- Job: clamp one copper wire in a brass earth or neutral bar.
- The bar is 9 mm deep from its front face. Tapped M4 x 0.7 holes run from that face into cross-holes of 3.5, 4.5 or 5.5 mm, whose axes lie 5 mm below it.
- Neighbouring screws stand as close as 6 mm.
- On the range of wires used, the screw's tip stops between 3.35 and 5.85 mm below the face.
- Fitters use either a cross-head or a flat screwdriver, from the front.
- Indoors, dry; it must not rust in store.
- Quantity: 2,350,000 a year, 47 to a product.

At over two million a year the screw is cold headed from 23MnB4 and its thread rolled, which wastes no metal. Zinc plating keeps off rust.

The head is 5.7 mm across, which leaves 0.3 mm between neighbours at 6 mm. It is 2.6 mm high, to hold a cross recess about 1.6 mm deep and a slot of 0.9 x 1.2 mm, so both screwdrivers fit.

The length is 8 mm. With the tip at its deepest, 5.85 mm, the head still stands 2.15 mm off the bar, and the 1.05 mm of unthreaded neck stays outside the hole. A 6 mm screw would leave 0.15 mm and jam on its neck. The tip is tapered to enter the thread easily.

The model, in OpenSCAD:

```openscad
// Bar screw. z = 0 is the underside of the head, which stands 2.15 to 4.65 mm off the bar's front face; the tip points to -Z.

$fn = 96;

BAR_SCREW_D = 4;
BAR_SCREW_PITCH = 0.7;
BAR_SCREW_L = 8;
BAR_HEAD_D = 5.7;
BAR_HEAD_H = 2.6;
CLAMP_SCREW_SLOT = [0.9, 1.2];  // width, depth

eps = 0.01;
arc_steps = 12;

function unit(v) = v / norm(v);
function xy(c) = [c[0], c[1]];

// Points of the arc that rounds a corner.
function rounded(before, corner, after, r) =
    r <= 0 ? [corner] :
    let (
        a = unit(before - corner),
        b = unit(after - corner),
        half = acos(a * b) / 2,
        centre = corner + unit(a + b) * r / sin(half),
        from = corner + a * r / tan(half) - centre,
        to = corner + b * r / tan(half) - centre,
        sweep = 180 - 2 * half
    )
    [for (i = [0 : arc_steps])
        let (t = i / arc_steps)
        centre + (from * sin((1 - t) * sweep) + to * sin(t * sweep)) / sin(sweep)];

// Outline of [x, y] or [x, y, radius] corners.
module sketch(corners) {
    n = len(corners);
    polygon([
        for (i = [0 : n - 1])
            let (c = corners[i])
            each rounded(xy(corners[(i + n - 1) % n]), xy(c), xy(corners[(i + 1) % n]),
                         len(c) > 2 ? c[2] : 0)
    ]);
}

// Revolves an outline of [radius, z] about Z.
module spun(corners) {
    rotate_extrude() sketch(corners);
}

// Raised cheese head on a shank of the pitch diameter, which the thread is rolled up from.
function clamp_screw_outline(d, pitch, length, head_d, head_h) =
    let (r = (d - 0.65 * pitch) / 2)
    [
        [0, -length],
        [r - 0.25, -length],
        [d / 2, pitch - length],
        [d / 2, -1.5 * pitch],
        [r, -1.5 * pitch],
        [r, 0, 0.2],
        [head_d / 2, 0, 0.2],
        [head_d / 2, head_h - 0.5, 0.6],
        [head_d / 4, head_h],
        [head_d / 10, 0.45 * head_h],
        [0, 0.25 * head_h]
    ];

// The cross recess, from its floor up through the top of the head.
module clamp_screw_cross(head_d, head_h) {
    tip = 0.33 * head_d;
    flank = 0.09 * head_d;
    floor_z = 0.4 * head_h;
    translate([0, 0, floor_z])
        linear_extrude(head_h - floor_z + eps) {
            square([2 * tip, 2 * flank], center = true);
            square([2 * flank, 2 * tip], center = true);
        }
}

module clamp_screw(d, pitch, length, head_d, head_h) {
    difference() {
        spun(clamp_screw_outline(d, pitch, length, head_d, head_h));
        clamp_screw_cross(head_d, head_h);
        translate([-head_d / 2 - eps, -CLAMP_SCREW_SLOT[0] / 2, head_h - CLAMP_SCREW_SLOT[1]])
            cube([head_d + 2 * eps, CLAMP_SCREW_SLOT[0], CLAMP_SCREW_SLOT[1] + eps]);
    }
}

clamp_screw(BAR_SCREW_D, BAR_SCREW_PITCH, BAR_SCREW_L, BAR_HEAD_D, BAR_HEAD_H);
```
